Rear wall of a crane's column. Heights run up along the wall from the column's foot plate.

- It closes the space between two side plates whose inner faces are 129 mm apart. It leans back 2.6°.
- Above it, the boom's lugs turn about a pin at 1,292, 61 mm in front of the line of the wall's inner face, and sweep a radius of 99 mm.
- Pull under the rated load: about 165 kN at the foot and 70 kN at 404.
- At 404, two 12 mm hoses with their end fittings and a thin cable pass through.
- A lamp fixes with two M6 screws at 986, 24 and 48 mm to one side of the middle. A hose clamp takes one M6 screw at 560, 14 mm to the other side.
- Outdoors. 20 a year.

Because the load hangs in front, this wall works in tension and is sized at two places. At the foot, 165,000 / (129 × 9.53) = 134 MPa. At the hose hole, 70,000 / (73 × 9.53) = 101 MPa. A 9.53 mm plate of S355 carries both, and the 56 mm hole passes hoses with their fittings on. On sharp rims, as the laser leaves them, the pressure hoses can chafe through as the crane moves. Both rims are therefore rounded to 2 mm, before the plate is welded in, while the inner one can still be reached.

The plate is a plain rectangle, 129 mm wide to fit between the sides, and laser cut. Its thickness also gives the three M6 threads enough depth, so the lamp and the clamp need no nuts inside the closed column.

It is 1,200 mm long. Its upper edge ends about 110 mm from the boom's pin, 12 mm clear of the turning lugs.

The model, in FreeCAD:

```python
"""Column back, drawn flat: x runs up the wall from the foot plate, y across from its middle, and z to the rear."""

import FreeCAD as App
import Part
from FreeCAD import Vector

T10 = 9.53
T19 = 19.05
POST_Z1 = 1017
COLUMN_Z, COLUMN_Y = POST_Z1 + T19, 64.5  # foot and inner face of the side plates
BACK_T = T10
BACK_L = 1200
HOSE_HOLE_D, HOSE_HOLE_Z = 56, 1440  # for the hoses; this height is from the floor, as are POST_Z1 and COLUMN_Z
BACK_CLAMP = (560, -14)


def discs(d, points):
    """Discs of diameter d, as thick as the back, to cut as holes."""
    return [Part.makeCylinder(d / 2, BACK_T, Vector(x, y, 0)) for x, y in points]


LAMP_AT = (1000, 36)
LAMP_HOLES = (-12, 12)

back = Part.makeBox(BACK_L, 2 * COLUMN_Y, BACK_T, Vector(0, -COLUMN_Y, 0))
back = back.cut(discs(6, [(LAMP_AT[0] - 14, LAMP_AT[1] + y) for y in LAMP_HOLES] + [BACK_CLAMP]))  # M6 for the lamp and the hose clamp
back = back.cut(discs(HOSE_HOLE_D, [(HOSE_HOLE_Z - COLUMN_Z, 0)]))
rims = [e for e in back.Edges if isinstance(e.Curve, Part.Circle) and abs(e.Curve.Radius - HOSE_HOLE_D / 2) < 0.01]
back = back.makeFillet(2, rims)  # both rims of the hose hole, against chafing; before welding

result = back
Part.show(result)
```
